- Carries the sleeve of a sprung contact shoe, which takes welding current off a tilting disc.
- Datum: the tilt axis, x sideways, y up.
- Sleeve: steel, 50 across and 42 long, parallel to the axis at x = 292, y = 55.
- Fixed side: the back of a 25 mm plate's ear that ends at x = 262. It has two M8 threads at x = 245, y = 35 and 75.
- The spring pushes the sleeve backward, off the ear, with 375 N.
- The shoe wears. It must come out sideways with the machine's arm in place.
- 30 a year.

To let the shoe out sideways, the bracket is a flat plate that lies on the back of the ear, held by two M8 screws from behind. Once they are out, nothing hooks over the ear.

It is 52 × 64 and reaches from x = 228 to 280. A round notch in its outer end fits the 50 mm sleeve, which is welded in, so the notch also sets the sleeve's place.

The spring tries to lift the plate off the ear, so it bends most at the screws: 375 N × 47 mm = 17.6 N m. Less the two 9 mm holes, 46 mm of width is left there. At 8 thick that gives 36 MPa, low for S355. The screws share 375 × 64 / 17 = 1.4 kN.

It is laser-cut, and the holes are drilled.

The model, in CadQuery:

```python
"""Shoe bracket. Carries the tilt shoe's sleeve on the back of the rotator plate's ear; the origin is on the tilt axis."""

import cadquery as cq

SIDES = (1, -1)
CLEAR = {4: 4.5, 5: 5.5, 6: 6.6, 8: 9, 10: 11, 12: 13.5, 16: 17.5, 20: 22, 24: 25}
SLEEVE_D = 50
TILT_SHOE = (292, 55)  # from the tilt axis
SHOE_BRACKET = (52, 64, 8)
SHOE_BRACKET_END = 280
SHOE_SCREWS = (245, 40)
SHOE_HOLES = [(SHOE_SCREWS[0], TILT_SHOE[1] + s * SHOE_SCREWS[1] / 2) for s in SIDES]

bracket = (
    cq.Workplane("XY", origin=(SHOE_BRACKET_END - SHOE_BRACKET[0], TILT_SHOE[1], 0))
    .box(*SHOE_BRACKET, centered=(False, True, False))
    .faces(">Z")
    .workplane(origin=(0, 0, 0))
    .pushPoints([TILT_SHOE])
    .hole(SLEEVE_D)
    .pushPoints(SHOE_HOLES)
    .hole(CLEAR[8])
)

result = bracket
```
